- A router spindle draws its tool holder home by this piece. Distances run from the holder's rear end face, outward positive.
- Gripper: closes behind a 12 mm ball, on a 45° face that leaves an 8 mm neck at 16.8 mm; the ball's flat end is at 24 mm.
- Holder: 13 mm bore to 6 mm deep, then M12 × 1.75 to 30 mm deep. The end face is flat from 13.4 to 17 mm diameter.
- Nothing may stand outside the holder's 17.8 mm small end, which enters the spindle first.
- Pull up to 6 kN at every tool change; the ball is knocked and rubbed by the gripper.
- Tightening torque is limited to 25 N·m by the holder's thin wall. Users replace the piece with a common spanner.
- Runs at 30,000 rpm; the whole holder is allowed 0.57 g·mm of unbalance.
- Needed: 5,000 a year.

The ball needs a hard skin and the thread a tough one, which points to 16MnCr5, turned from bar and case-hardened with the thread left soft.

At 6 kN the 8 mm neck carries 119 N/mm². Radii of 3 and 2 mm ease its two ends, and the 6 mm deep centre hole stops 1.2 mm short of it. The 17 mm collar stays inside the taper's end and has 14 mm flats.

At 25 N·m the thread clamps with about 11 kN, so the pull can't lift the seat. The 9.5 mm thread relief then sees up to 240 N/mm². The raised seat is 15 mm across; the flats trim it to 32 mm² of contact, at about 340 N/mm². Pilot and seat are ground. The pilot's 0.02 mm play allows 0.01 mm of offset, which on 37 g is 0.37 g·mm, so the holder is balanced with its stud in. A replacement can sit off to the other side, which by itself shifts the balance by up to 0.74 g·mm and misses the 0.57 allowed by 0.17. Flats milled 0.05 mm off centre add over 0.2 more. A closer pilot would not surely cure this: on the 710 g holder, 0.57 g·mm is an offset of only 0.8 µm, about as fine as holders can be balanced, which leaves no room for a new stud's errors. The holder must therefore be balanced again, with the new stud in, before it runs at 30,000 rpm. That takes a balancing machine as well as the user's spanner, so the lead engineer is asked to choose between balancing with every new stud and a lower speed limit once the stud has been changed. The thread engages over 12.3 mm, about one diameter.

CAD program (FreeCAD, mm):

```python
"""Pull stud."""

import math
import FreeCAD as App
import Part
from FreeCAD import Vector

EDGE = 0.4  # chamfer on outside edges
RELIEF_R = 1  # root radius of the outside thread reliefs
DRILL_POINT = 140  # carbide drills
UNDERCUT_R = 0.5
STUD_D = 12
PILOT_D = 13
STUD_OUT, HEAD_D, HEAD_Z, NECK_D = 24, 12, 19.3, 8  # ball head for the ISO30 router gripper; not the SK30 knob
HEAD_R, UNDER_HEAD_R, NECK_R = 1, 2, 3  # blends at the 45 degree pulling face and cone
PULL_Z = 16.8  # where the pulling face leaves the neck
COLLAR_D, COLLAR_H, STUD_FLATS = 17, 4.4, 14
SEAT_D, SEAT_H = 15, 0.5
CENTRE_D, CENTRE_SINK, CENTRE_ANGLE = 2.5, 3, 60
CENTRE_DEPTH = 6
STUD_IN, PILOT_L, PILOT_PLAY, TIP_CHAMFER = 21, 4, 0.02, 1.2
PILOT_RELIEF_D, PILOT_RELIEF_W = 12.4, 1.2
STUD_RELIEF_D, STUD_RELIEF_W = 9.5, 3.5


def slope(angle):
    return math.tan(math.radians(angle))


def turned(face):
    """Revolve a half section about the Z axis."""
    return face.revolve(Vector(0, 0, 0), Vector(0, 0, 1), 360)


def drilled(d, depth):
    """The room that a drill leaves, from z = 0 down to its tip."""
    points = [(0, 0), (0, -depth), (d / 2, d / 2 / slope(DRILL_POINT / 2) - depth), (d / 2, 0), (0, 0)]
    return turned(Part.Face(Part.makePolygon([Vector(r, 0, z) for r, z in points])))


def arc(r, z, radius, start, end):
    """Start, middle and end of an arc about (r, z), between two angles."""
    angles = [math.radians(a) for a in (start, (start + end) / 2, end)]
    return [Vector(r + radius * math.cos(a), 0, z + radius * math.sin(a)) for a in angles]


def outline(steps):
    """Face in the XZ plane through corners (r, z) and arcs, joined by lines; ends on a corner."""
    edges = []
    here = Vector(steps[-1][0], 0, steps[-1][1])
    for step in steps:
        points = step if isinstance(step, list) else [Vector(step[0], 0, step[1])]
        if here.distanceToPoint(points[0]) > 1e-6:
            edges.append(Part.LineSegment(here, points[0]).toShape())
        if len(points) == 3:
            edges.append(Part.Arc(*points).toShape())
        here = points[-1]
    return Part.Face(Part.Wire(edges))


def stud_section():
    """Half section of the pull stud."""
    neck, collar, ball = NECK_D / 2, COLLAR_D / 2, HEAD_D / 2
    seat, pilot, thread = SEAT_D / 2, (PILOT_D - PILOT_PLAY) / 2, STUD_D / 2
    neck_z = COLLAR_H + collar - neck

    # Centre of the blend that touches the ball and the pulling face
    drop = HEAD_Z - (PULL_Z - neck + HEAD_R * math.sqrt(2))
    blend_r = (drop + math.sqrt(2 * (ball - HEAD_R) ** 2 - drop ** 2)) / 2
    blend_z = HEAD_Z + blend_r - drop
    ball_start = math.degrees(math.asin((STUD_OUT - HEAD_Z) / ball))
    ball_end = math.degrees(math.atan2(blend_z - HEAD_Z, blend_r))

    # The pilot relief's round corners run out at the pilot's surface
    undercut = PILOT_RELIEF_D / 2 + UNDERCUT_R
    reach = math.degrees(math.acos((undercut - pilot) / UNDERCUT_R))
    root = STUD_RELIEF_D / 2 + RELIEF_R

    return outline([
        # Ball head with its pulling face, neck, cone and collar
        (0, STUD_OUT),
        arc(0, HEAD_Z, ball, ball_start, ball_end),
        arc(blend_r, blend_z, HEAD_R, ball_end, -45),
        arc(neck + UNDER_HEAD_R, PULL_Z - UNDER_HEAD_R * slope(22.5), UNDER_HEAD_R, 135, 180),
        arc(neck + NECK_R, neck_z + NECK_R * slope(22.5), NECK_R, 180, 225),
        (collar, COLLAR_H),
        (collar, SEAT_H + EDGE),
        (collar - EDGE, SEAT_H),
        # Seat, pilot and thread, with their reliefs
        (seat, SEAT_H),
        (seat, 0),
        (pilot, 0),
        arc(undercut, -UNDERCUT_R, UNDERCUT_R, 180 - reach, 180),
        arc(undercut, UNDERCUT_R - PILOT_RELIEF_W, UNDERCUT_R, 180, 180 + reach),
        (pilot, -PILOT_L),
        arc(root, -PILOT_L - RELIEF_R, RELIEF_R, 90, 180),
        arc(root, -PILOT_L - STUD_RELIEF_W + RELIEF_R, RELIEF_R, 180, 270),
        (thread, -PILOT_L - STUD_RELIEF_W),
        (thread, -STUD_IN + TIP_CHAMFER),
        (thread - TIP_CHAMFER, -STUD_IN),
        (0, -STUD_IN),
    ])


stud = turned(stud_section())

# Spanner flats on the collar
height = 2 * (STUD_OUT + STUD_IN)
stud = stud.common(Part.makeBox(STUD_FLATS, 2 * COLLAR_D, height, Vector(-STUD_FLATS / 2, -COLLAR_D, -height / 2)))

# Centre hole in the head
top = Vector(0, 0, STUD_OUT)
stud = stud.cut(drilled(CENTRE_D, CENTRE_DEPTH).translated(top))
sink = CENTRE_SINK / 2
stud = stud.cut(Part.makeCone(sink, 0, sink / slope(CENTRE_ANGLE / 2), top, Vector(0, 0, -1)))

result = stud
Part.show(result)
```
